A small slip ring feeds a camera head that turns without end; its rotor enters a spindle from below, while its body must be held still over a flat plate. With the spindle's axis and the plate's top as datum, the ring's 35 mm flange rests at z = 61.2 mm with three M3 screws on a 28 mm circle, and its 20 mm body hangs 18 mm below that. A hub of 21 mm radius rises to z = 28 in the middle, four 10 mm pillars stand on a 100 mm circle at 45°, and the plate has two 4 mm holes at x = 62, y = ±9 that can be reached only from underneath. The spindle's position varies by a few tenths from one head to the next, and ten heads are built a year.

If the bracket fixed the ring off the spindle's axis, each turn would load the ring's small bearings. The bracket therefore has to find its place from the spindle before it is clamped.

I fold it as a Z from 3.04 mm 5052: a shelf at 61.2 mm with a 20.4 mm hole for the ring's body, one upright leg, and a foot turned outward. The leg's outer face stands at x = 44, clear of the hub, and the 38 mm width passes between the pillars with 11 mm to spare on each side.

The foot has M3 threads of its own, because the screws come up from below. In the plate's 4 mm holes they leave 0.5 mm of shift each way. They stay slack until the spindle has centred the ring, and are then tightened. At 3.04 mm the sheet holds six turns of M3 thread, so neither foot nor shelf needs nuts.

CAD program (OpenSCAD, mm):

```openscad
// Slip ring bracket. Its foot's screws stay slack until the spindle has centred the slip ring, and are then tightened from below, with the head raised on its mast.
//
// The spindle's axis is x = y = 0, and the plate's top lies at z = 1382.76 (HEAD_FLOOR), not at 0.

$fn = 96;

STEEL = 3.04;
PLATE = 4.76;
HEAD_Z = 1378;
HEAD_FLOOR = HEAD_Z + PLATE;
SLIP_RING_Z = 1444;
SLIP_RING_PCD = 28;
BRACKET_SCREWS = [[62, -9], [62, 9]];

low = HEAD_FLOOR + STEEL;
width = 38;
back = -20;
wall = 44;
front = 70;
radius = STEEL;  // inside of the bends

function arc(centre, r, from, to) =
    let (steps = $fn / 4)
    [for (k = [0 : steps])
        let (a = from + (to - from) * k / steps)
        centre + r * [cos(a), sin(a)]];

// Holes through a wall, reaching both ways from the point.
module pierce(at, d, reach = 10) {
    translate(at) cylinder(d = d, h = 2 * reach, center = true);
}

// Bent sheet, drawn from the side: x along the bracket, y up.
module sheet() {
    upper = [wall - STEEL - radius, SLIP_RING_Z - STEEL - radius];
    lower = [wall + radius, low + radius];
    rotate([90, 0, 0])
        linear_extrude(width, center = true)
            polygon(concat(
                [[back, SLIP_RING_Z]],
                arc(upper, radius + STEEL, 90, 0),
                arc(lower, radius, 180, 270),
                [[front, low], [front, low - STEEL]],
                arc(lower, radius + STEEL, 270, 180),
                arc(upper, radius, 0, 90),
                [[back, SLIP_RING_Z - STEEL]]
            ));
}

difference() {
    sheet();
    pierce([0, 0, SLIP_RING_Z], 20.4);
    for (a = [0, 120, 240])
        rotate([0, 0, a]) pierce([SLIP_RING_PCD / 2, 0, SLIP_RING_Z], 3);
    for (p = BRACKET_SCREWS)
        pierce([p[0], p[1], low], 3);
}
```
